Please design the base of a bench-top vial sampler. It carries the drive unit, the rack and the cover; the whole sampler weighs 4.3 kg, plus 0.85 kg of liquid.

Datum: the turntable's axis on the bench; x right, y rear, z up.
- Five rubber feet, M4, tops at z = 7: (24, -131), (±86, -94), (±86, 158).
- Drive unit on four M4 pillars at x = -90 and 66, y = -34 and 184.
- Cover: inside faces at x = ±128.5, y = -153.5 and 198.5; lower edge at z = 18. Its M4 side screws sit at y = -110 and 155, z = 31.
- Four motor screws at x = -91.2 and -60.2, y = ±15.5 must be reached from below with a 2 mm key, to tighten a belt.
- On the axis a 7.6 mm screw head turns, down to z = 7.8. The 12 mm washer over it turns too, down to z = 10.

The bench may be wet. We need 150 a year.

One folded sheet can be floor, sides and cover mounting together, so this is 2 mm 5052 aluminium, laser cut, bent and powder-coated. No tool is needed for 150 a year.

The floor is 208 mm wide, set in 26 mm from the cover on each side. The sides rise from it, step outward at z = 20 to 22, and turn up into lips whose outer faces lie at x = ±128, 0.5 mm inside the cover. The step closes the underside just above the cover's edge, but for a slot of 5.5 x 29.5 mm at each corner. The lips end at z = 38, which leaves 4.3 mm of sheet over the 5.4 mm holes for clinch nuts. Without that play, some 0.08 mm of coat on each face would make lips and cover bind by 0.16 mm a side. With it, 0.34 mm is left after coating, and the side screws draw the cover in.

Front and rear lips reach z = 24, so they overlap the cover by 6 mm, with 0.5 mm of play.

Feet also screw into clinch nuts. The pillars get 4.5 mm holes. Four 5 mm holes pass the key, and a 10 mm hole leaves 1.2 mm round the turning screw head, which dips into the floor's thickness. Its washer turns 1 mm above the floor.

The part in CadQuery (millimetres):

```python
"""Plinth."""

import math
import cadquery as cq

CLEAR = {3: 3.4, 4: 4.5}
CLINCH = {3: (4.2, 6.3, 1.5), 4: (5.4, 7.9, 2)}  # shank, body and height of a clinch nut
SKIN, SHEET = 1.5, 2  # cover and plinth; each is bent to a radius of its own thickness
FLOOR_Z = 7  # the floor's underside, on top of the feet


def corners(x, y, at=(0, 0)):
    return [(at[0] + i * x, at[1] + j * y) for i in (-1, 1) for j in (-1, 1)]


COVER_W = 260
COVER_Y = (-155, 200)
COVER_Z = 18
PLINTH_W, PLINTH_LIP_Z = 208, 38
KEY_HOLE, SPINDLE_WAY = 5, 10  # the plate's belt is tightened from below
COVER_SCREWS, COVER_SCREW_Z = (-110, 155), 31
SAMPLER_FEET = [(24, -131), *corners(86, 126, (0, 32))]
PILLARS = [(x, y) for x in (-90, 66) for y in (-34, 184)]
MOTOR_PITCH = 31
MOTOR_SCREWS = corners(MOTOR_PITCH / 2, MOTOR_PITCH / 2)
BELT_PITCH = 2
MOTOR_TEETH = 20
PLATE_TEETH = 100
PLATE_BELT = 280


def belt_run(teeth, length):
    """Pitch radii, centre distance, and the angle of the straight runs."""
    r1, r2 = (n * BELT_PITCH / (2 * math.pi) for n in (MOTOR_TEETH, teeth))
    c = length / 2
    for _ in range(40):
        a = math.asin((r1 - r2) / c)
        c = (length - r1 * (math.pi + 2 * a) - r2 * (math.pi - 2 * a)) / (2 * math.cos(a))
    return r1, r2, c, a


PLATE_MOTOR_X = -belt_run(PLATE_TEETH, PLATE_BELT)[2]


def moved(places, by):
    return [(x + by[0], y + by[1]) for x, y in places]


h, r = SHEET / 2, 2 * SHEET
y0, y1, lip = COVER_Y[0] + SKIN + 0.5, COVER_Y[1] - SKIN - 0.5, COVER_W / 2 - SKIN - 0.5  # 0.5 of play to the cover all round, for the coat
wall = PLINTH_W / 2

# floor, side walls and lips
plinth = (
    cq.Workplane("XZ")
    .workplane(offset=r + h - y1)
    .moveTo(0, FLOOR_Z)
    .lineTo(wall - r, FLOOR_Z)
    .tangentArcPoint((r, r))
    .lineTo(wall, COVER_Z)
    .tangentArcPoint((SHEET, SHEET))
    .lineTo(lip - r, COVER_Z + SHEET)
    .tangentArcPoint((r, r))
    .lineTo(lip, PLINTH_LIP_Z)
    .lineTo(lip - SHEET, PLINTH_LIP_Z)
    .lineTo(lip - SHEET, COVER_Z + SHEET + r)
    .tangentArcPoint((-SHEET, -SHEET))
    .lineTo(wall + SHEET, COVER_Z + 2 * SHEET)
    .tangentArcPoint((-r, -r))
    .lineTo(wall - SHEET, FLOOR_Z + r)
    .tangentArcPoint((-SHEET, -SHEET))
    .lineTo(0, FLOOR_Z + SHEET)
    .mirrorY()
    .extrude(y1 - y0 - 2 * (r + h))
)

# front and back walls
ends_w, ends_h = PLINTH_W - 2 * (r + h), COVER_Z + 6 - FLOOR_Z
inside = (
    cq.Workplane("XY", origin=(0, y0 + SHEET, FLOOR_Z + SHEET))
    .box(ends_w, y1 - y0 - 2 * SHEET, ends_h, centered=(True, False, False))
    .edges("|X and <Z")
    .fillet(SHEET)
)
ends = (
    cq.Workplane("XY", origin=(0, y0, FLOOR_Z))
    .box(ends_w, y1 - y0, ends_h, centered=(True, False, False))
    .edges("|X and <Z")
    .fillet(r)
    .cut(inside)
)
plinth = plinth.union(ends)

for d, places in (
    (CLEAR[4], PILLARS),
    (CLINCH[4][0], SAMPLER_FEET),
    (KEY_HOLE, moved(MOTOR_SCREWS, (PLATE_MOTOR_X, 0))),
    (SPINDLE_WAY, [(0, 0)]),
):
    plinth = plinth.cut(
        cq.Workplane("XY", origin=(0, 0, FLOOR_Z)).pushPoints(places).circle(d / 2).extrude(SHEET)
    )

plinth = plinth.cut(
    cq.Workplane("YZ", origin=(-COVER_W / 2, 0, 0))
    .pushPoints([(y, COVER_SCREW_Z) for y in COVER_SCREWS])
    .circle(CLINCH[4][0] / 2)
    .extrude(COVER_W)
)

result = plinth
```
